- Front half of the cover round a robot's left elbow drive; a rear half closes it at x = 0.
- Datum: elbow axis, along y; x forward, y outward, z up the arm.
- Drive: 82 mm in diameter, from y = 40 (output) to −48.5. M3 threads in its side at x = 35.5, y = 19.5, z = ±20.5.
- A bracket holds it from above: foot at z = 120 to 128, upright at y = 31 to 39.
- The upper arm's cover ends at z = 129, about 90 mm across, and turns 90° each way about the z axis.
- The forearm hangs on the output by an arm outside y = 39; its near end, 76 mm from the axis, spans y = −35 to 52. Bent to its limit of 130°, its near corner comes to x = 36, z = 75.
- The drive's plugs are reached from the inner side, between z = 40 and 84.
- Knocks only. 20 a year.

The bent forearm decides the front. At z = 68 the shell is drawn in to x = 32, which leaves about 3 mm to the forearm's corner. Above that it widens again to x = 45, to run on from the upper arm's cover, and stops at z = 127 so that the two turn freely.

Round the drive it becomes a drum of 54 mm radius, closed on the inner side at y = −55 with a 12 mm rounded edge. The outer side is cut off at y = 39, where the forearm swings. The front half of a cable hatch, 44 mm high, gives access to the plugs.

Two bosses lead M3 screws to the drive's threads, and the bracket has 0.8 mm of clearance. PA12 printing gives this shape a 2 mm wall without a mould.

The model, in build123d:

```python
"""Elbow shell front left."""

import functools
import math
from dataclasses import dataclass
from build123d import *

X, Y, Z = Vector(1, 0, 0), Vector(0, 1, 0), Vector(0, 0, 1)
LEFT = 1
UPPER_ARM = 265
CLEAR = {2: 2.4, 2.5: 2.9, 3: 3.4, 4: 4.5, 5: 5.5, 6: 6.6, 8: 9}
NIP = 0.03  # the seat of a clamped bearing ring is this much shorter than the ring
PIN_FIT = 0.02  # a pin is this tight where it is pressed in, and this free where it slides in
WALL = 2  # printed covers


@dataclass(frozen=True)
class Port:
    """A drive's twin socket and its plugs, each with two power and two CAN contacts; sizes are width, height, length."""
    name: str
    socket: tuple
    nose: tuple
    body: tuple
    pitch: float  # between the two plugs


MEDIUM_PORT = Port("Medium", (31, 7, 9), (12.8, 4.4, 5.5), (14, 7.6, 10.5), 16)  # XT30 (2+2)


@dataclass(frozen=True)
class Drive:
    name: str
    od: float  # housing
    length: float  # output face to the back of the cap
    bore: float  # takes the reducer
    ring: float  # thickness of the plate that it is mounted to
    front: tuple  # mounting screws: thread, circle
    rear: tuple  # cap screws and dowels: diameter, circle
    cap: float  # its height, and the depth of its screws' holes
    out: tuple  # output screws: thread, circle
    hub: tuple  # seal land, spigot, dowel
    seal: tuple  # lip seal: outside, width
    bearing: tuple  # crossed roller bearing: bore, outside, width, roller circle, roller
    clamp: float  # disc between that bearing and a flexspline
    gear: tuple  # fixed ring: width, pitch diameter, screw circle, screws
    slow: tuple  # flexspline or carrier: boss, bore, thread, screw circle, length ahead of the ring
    fast: tuple  # wave generator or sun: hub, its length behind the ring, shaft, depth of its flat
    motor: tuple  # stack, length over the windings, stator bore, rotor bore
    journal: tuple  # rotor bearing: bore, outside, width
    magnet: tuple  # rotor encoder ring: bore, outside, pole pairs of its outer track
    board: tuple  # driver: name, diameter, screw circle
    port: Port
    mouth: float  # of the socket, from the axis
    ratio: int
    rating: tuple  # N m continuous (motor x ratio x efficiency, or the reducer's limit), N m peak, degrees a second
    pins: tuple = None  # carry the torque from reducer to hub: diameter, length, depth in the hub
    dowels: tuple = ((0,), 0.1)  # in the output face: angles, play in the link
    screws: tuple = (30, 90, 150)  # angles of the cap's screws, to each side of the socket
    gap_pad: tuple = None  # leads the heat of the driver's switches to a rib of the cap: width, length
    variant: str = ""  # names a second reducer for the same housing
    like: object = None  # the drive whose cap, output bearing and seal it shares

    base = property(lambda d: d.like or d)
    reducer = property(lambda d: f"Reducer {d.name}{d.variant}")
    planetary = property(lambda d: d.ratio > 0)
    large = property(lambda d: d.board[0] == "Large")
    cooled = property(lambda d: d.gap_pad is not None)
    stage = property(lambda d: math.isqrt(d.ratio))  # ratio of each of the two planetary stages
    sun = property(lambda d: d.gear[1] // (d.stage - 1))  # module 1: pitch diameters are numbers of teeth
    planet = property(lambda d: (d.gear[1] - d.sun) // 2)
    stator = property(lambda d: d.bore + 2 * SLEEVE_T)
    reader = property(lambda d: d.magnet[2] * POLE / math.pi - TRACK_GAP / 2)  # the rotor's sensor lies between the two tracks
    z_front = property(lambda d: -d.ring - 1)
    z_seal = property(lambda d: -1.2 - d.seal[1])
    z_clamp = property(lambda d: d.z_front + PROUD - NIP)
    z_bearing = property(lambda d: d.z_front + PROUD - d.bearing[2])
    z_cover = property(lambda d: -17 if d.large else d.z_bearing - 3)
    z_slow = property(lambda d: d.z_bearing - d.clamp)
    z_gear = property(lambda d: d.z_slow - d.slow[4])
    z_plate = property(lambda d: d.z_gear - d.gear[0])
    z_deck = property(lambda d: d.z_slow - DECK_T)
    z_planets = property(lambda d: d.z_deck - GEAR_GAP - round(0.54 * (d.z_deck - d.z_plate)))
    z_spider = property(lambda d: d.z_planets - GEAR_GAP - SPIDER_T)
    z_journal = property(lambda d: d.z_plate - d.fast[1] - CIRCLIP_ROOM - d.journal[2])
    z_circlip = property(lambda d: d.z_journal + d.journal[2] + CIRCLIP_PLAY)
    z_stack = property(lambda d: d.z_plate - MOTOR_GAP - (d.motor[1] + d.motor[0]) / 2)
    z_winding = property(lambda d: d.z_plate - MOTOR_GAP - d.motor[1])
    z_cap = property(lambda d: d.cap - d.length)
    z_board = property(lambda d: CAP_FLOOR + BOARD_ROOM + BOARD_T - d.length)
    z_magnet = property(lambda d: d.z_board + 2.3)
    z_tracks = property(lambda d: d.z_board + CHIP_H + READ_GAP)


PROUD = 1.5  # the output bearing stands out of the housing and centres it in its plate
MOTOR_GAP = 6.5
SLEEVE_T = 0.5
DECK_T = 8
SPIDER_T = 2
GEAR_GAP = 0.3
CAP_FLOOR = 2.4
BOARD_ROOM = 5
BOARD_T = 1.6
POLE, TRACK_GAP, CHIP_H, READ_GAP = 1.28, 3.6, 0.9, 0.4  # nonius ring and its sensor, to the sizes of the iC-MU
CIRCLIP_PLAY = 0.02
CIRCLIP_ROOM = 2.5
COVER_ANGLES = (60, 120, 240, 300)
M = Drive("M", od=82, length=87, bore=70, ring=8, front=(4, 72), rear=(3, 76), cap=10, out=(5, 32), hub=(50, 20, 4), seal=(58, 4), bearing=(40, 65, 10, 52, 3.8), clamp=1.9,
          gear=(7.5, 50.8, 62, 12), slow=(32, 16, 5, 24, 21.3), fast=(20.9, 2.7, 9, 0.5), motor=(10, 20, 51, 40), journal=(10, 19, 7), magnet=(16, 30, 32), board=("Small", 48, 40),
          port=MEDIUM_PORT, mouth=41, ratio=-80, rating=(43, 90, 290), pins=(4, 10, 4), dowels=((120, 240), PIN_FIT), gap_pad=(3.3, 26))


@dataclass(frozen=True)
class Bracket:
    foot: tuple  # what the foot is bolted to ("output", "cap" or "plain") and that drive
    radius: float
    thick: float
    upright: tuple  # what the upright is bolted to ("output" or "housing") and that drive
    centre: tuple  # of the upright's inner face
    gusset: float = 0
    back: float = 0  # a flat on the foot, so that the cutter reaches the corner
    root: tuple = None  # where the upright meets the foot, if not over its whole width
    extra: float = 0  # the upright is this much thicker than its drive asks
    pad: tuple = None  # stiffens the upright's root from outside: thickness, height
    keel: tuple = None  # a rib under the upright's drive, so that the foot doesn't pry on its screws: from and to in y, start in x
    clock: float = 0  # the upright's drive is turned so far

    wall = property(lambda b: b.upright[1].ring + b.extra)
    span = property(lambda b: b.root or (-b.radius, b.radius))


ARM_BRACKET = Bracket(("cap", M), 41, 7, ("housing", M), (37, 0, 50))
ARM_FACE = ARM_BRACKET.centre[2] + M.length
ELBOW_BRACKET = Bracket(("output", M), 28, 8, ("housing", M), (31, 0, UPPER_ARM - ARM_FACE), gusset=26)
SEAM = 0.4
ELBOW_ROWS = [(2, -54, 38, -48, 36, 3.2), (30, -61, 38, -48, 43, 4), (68, -57, 32, -45, 44, 4), (98, -52, 40, -45, 45, 3.4), (127, -47, 45, -45, 45, 2.8)]
ELBOW_POINT = (-8, 0, -3)  # the cover stands out behind the axis
CUT, KEEP = Mode.SUBTRACT, Mode.INTERSECT
FAR = 700


def frame(origin, z, x=None):
    """A place whose z axis points along z."""
    return Plane(origin, x_dir=x, z_dir=z).location


def polar(radius, degrees):
    return radius * math.cos(math.radians(degrees)), radius * math.sin(math.radians(degrees))


def radial(radius, z, angles):
    return [frame((*polar(radius, a), z), (*polar(1, a), 0), Z) for a in angles]


def on(place, places):
    return [place * p for p in places]


def outline(nodes, grow=0):
    """The face inside a belt laid anticlockwise round circles (u, v, radius); a negative radius is a hollow, none a corner."""
    nodes = [(n[0], n[1], (n[2] if len(n) > 2 else 0) + grow) for n in nodes]
    runs = []
    for (u0, v0, r0), (u1, v1, r1) in zip(nodes, nodes[1:] + nodes[:1]):
        way = math.atan2(v1 - v0, u1 - u0) - math.asin((r1 - r0) / math.hypot(u1 - u0, v1 - v0))
        out = Vector(math.sin(way), -math.cos(way))
        runs.append((Vector(u0, v0) + out * r0, Vector(u1, v1) + out * r1))
    edges = []
    for (a, b), (c, _) in zip(runs, runs[1:] + runs[:1]):
        edges.append(Edge.make_line(a, b))
        if (c - b).length > 1e-6:
            edges.append(Edge.make_tangent_arc(b, b - a, c))
    return Face(Wire(edges))


def box_of(u0, u1, v0, v1, r=0):
    return [(u0 + r, v0 + r, r), (u1 - r, v0 + r, r), (u1 - r, v1 - r, r), (u0 + r, v1 - r, r)]


def slab(shape, axis, a, b, mode=Mode.ADD, grow=0):
    """Extrudes an outline or a sketch from a to b along "x", "y" or "z"."""
    face = outline(shape, grow) if isinstance(shape, list) else shape
    plane, way = {"x": (Plane.YZ.offset(a), X), "y": (Plane.XZ.offset(-a), Y), "z": (Plane.XY.offset(a), Z)}[axis]
    return extrude(face.moved(plane.location), amount=abs(b - a), dir=way * math.copysign(1, b - a), mode=mode)


def post(places, diameter, z0, z1, mode=Mode.ADD):
    """A cylinder from z0 to z1 at each place."""
    with Locations(*[p * Pos(0, 0, (z0 + z1) / 2) for p in (places if isinstance(places, list) else [places])]):
        Cylinder(diameter / 2, abs(z1 - z0), mode=mode)


def handed(part, side):
    return part if side == LEFT else mirror(part, Plane.XZ)


def even(rows, count=22):
    """Rows at even steps, on curves that pass through the given ones without overshooting."""
    steps = [math.hypot(b[0] - a[0], max(abs(v - u) for u, v in zip(a[1:5], b[1:5]))) for a, b in zip(rows, rows[1:])]
    rates = [[(v - u) / h for u, v in zip(a, b)] for a, b, h in zip(rows, rows[1:], steps)]
    slopes = [rates[0], *([2 * p * q / (p + q) if p * q > 0 else 0 for p, q in zip(a, b)] for a, b in zip(rates, rates[1:])), rates[-1]]
    out = []
    for i in range(count):
        s, k = i * sum(steps) / (count - 1), 0
        while k < len(steps) - 1 and s > steps[k]:
            s, k = s - steps[k], k + 1
        t, h = s / steps[k], steps[k]
        out.append([(1 + 2 * t) * (1 - t) ** 2 * a + t * (1 - t) ** 2 * h * p + t * t * (3 - 2 * t) * b + t * t * (t - 1) * h * q
                    for a, b, p, q in zip(rows[k], rows[k + 1], slopes[k], slopes[k + 1])])
    return out


def lofted(rows, wall=0, shut=False, count=14):
    """A smooth body through rows. With wall, the room inside it, which runs out at the foot and, unless shut, at the top."""
    rays = [polar(1, 20 + k * 11.25) for k in range(32)]
    grid = [[Vector((x0 + x1 + u * (x1 - x0) / f) / 2, (y0 + y1 + v * (y1 - y0) / f) / 2, z) for u, v in rays for f in [(abs(u) ** n + abs(v) ** n) ** (1 / n)]]
            for z, x0, x1, y0, y1, n in even(rows, count)]

    def inward(i, k):
        out = (grid[i][(k + 1) % 32] - grid[i][k - 1]).cross(grid[min(i + 1, count - 1)][k] - grid[max(i - 1, 0)][k]).normalized()
        level = Vector(out.X, out.Y)
        if 0 < i < count - 1 or not wall:
            return grid[i][k] - out * wall
        if i and shut:
            return grid[i][k] - (level / (1 + out.Z) + Z) * wall
        return grid[i][k] - level * wall / level.length ** 2 + Z * (0.3 if i else -0.3)

    return Solid.make_loft([Wire([Edge.make_spline([inward(i, k) for k in range(32)], periodic=True, parameters=list(range(33)))]) for i in range(count)])


def cover_seats(d, angles=COVER_ANGLES):
    """Tapped holes in a housing's side that carry covers."""
    return radial(d.od / 2, d.z_cover, angles)


def upright_drive(b):
    kind, d = b.upright
    return frame(Vector(b.centre) + X * (d.ring + 1 if kind == "housing" else 0), X, -Z) * Rot(0, 0, b.clock)


def upright_outline(b):
    kind, d = b.upright
    _, y, z = b.centre
    y0, y1 = b.span
    eye = (y, z, d.od / 2 if kind == "housing" else d.hub[0] / 2 + 3)
    if b.extra:
        return [(y0, b.thick), (y0, 0), (y1, 0), eye]
    return [(y0, b.thick), (y0, 0), eye, (y1, 0), (y1, b.thick)] if z < 0 else [(y0, b.thick + b.gusset), (y0, 0), (y1, 0), (y1, b.thick), eye]


def foot_outline(b):
    back = b.centre[0] + b.wall
    if b.extra:  # the foot runs into the upright with a fillet
        return [(0, 0, b.radius), (back, b.root[0]), (back, b.root[1]), (b.centre[0], b.root[1]), (b.centre[0] - 7, b.root[1] - 0.5, -7)]
    return [(0, 0, b.radius), (back, b.root[0]), (back, b.root[1]), (10, b.root[1] - 10, 10)] if b.root else [(0, 0, b.radius), (back, -b.radius), (back, b.radius)]


COVER_GRIP = 2  # under the head of a cover screw


def hollow(skin, room, seats, boss=11, reach=60):
    """A cover: its skin less its room, with a counterbored boss down to each screw seat."""
    with BuildPart() as core:
        add(room)
        post(seats, boss, 0, reach, CUT)
    add(skin)
    add(core.part, mode=CUT)
    post(seats, CLEAR[3], -2, COVER_GRIP, CUT)
    post(seats, 7, COVER_GRIP, reach + 20, CUT)


def barrel(place, radius, z0, z1, edge):
    """A drum round a drive, rounded at its blind end z0."""
    with BuildPart() as drum:
        post(Pos(), 2 * radius, z0, z1)
        fillet(drum.edges().sort_by(Axis.Z)[0], edge)
    return drum.part.moved(place)


def limb_skin(rows, wall, *drum):
    """A lofted limb that runs into the drum of its cross drive, or with wall the room in both."""
    place, radius, z0, z1, edge = drum
    with BuildPart() as skin:
        add(lofted(rows, wall))
        add(barrel(place, radius - wall, z0 + wall, z1 + 4 * wall, edge - wall))
    return skin.part


def keep_half(front, seam):
    x0, x1 = (seam + SEAM / 2, FAR) if front else (-FAR, seam - SEAM / 2)
    slab(box_of(x0, x1, -FAR, FAR), "z", -FAR, FAR, KEEP)


def bracket_room(b, place, play=0.8):
    """Clears a cover round a bracket."""
    with BuildPart() as room:
        slab(foot_outline(b), "z", -play, b.thick + play, grow=play)
        nodes = upright_outline(b)
        slab(nodes if b.extra else nodes[1:3] + nodes[4:], "x", b.centre[0] - play, b.centre[0] + 30, grow=play)
    add(room.part.moved(place), mode=CUT)


ELBOW_AT = frame((0, 0, ELBOW_BRACKET.centre[2]), -Z, Y)
ELBOW_DRIVE = ELBOW_AT * upright_drive(ELBOW_BRACKET)


@functools.cache
def elbow_shell():
    with BuildPart() as shell:
        hollow(*[limb_skin(ELBOW_ROWS, wall, Pos(*ELBOW_POINT) * ELBOW_DRIVE, 54, -95, -1, 12) for wall in (0, WALL)], on(ELBOW_DRIVE, cover_seats(M)))
        slab([(-FAR, -FAR), (FAR, -FAR), (FAR, 96), (10, 96), (-FAR, 20)], "y", ELBOW_BRACKET.centre[0] + M.ring, FAR, CUT)  # the forearm swings here
        bracket_room(ELBOW_BRACKET, ELBOW_AT)
        slab(box_of(-19, 19, 40, 84, 5), "y", -FAR, -30, CUT)  # cable hatch
    return shell.part


front = True
side = LEFT

with BuildPart() as half:
    add(elbow_shell())
    keep_half(front, 0)

result = handed(half.part, side)
```
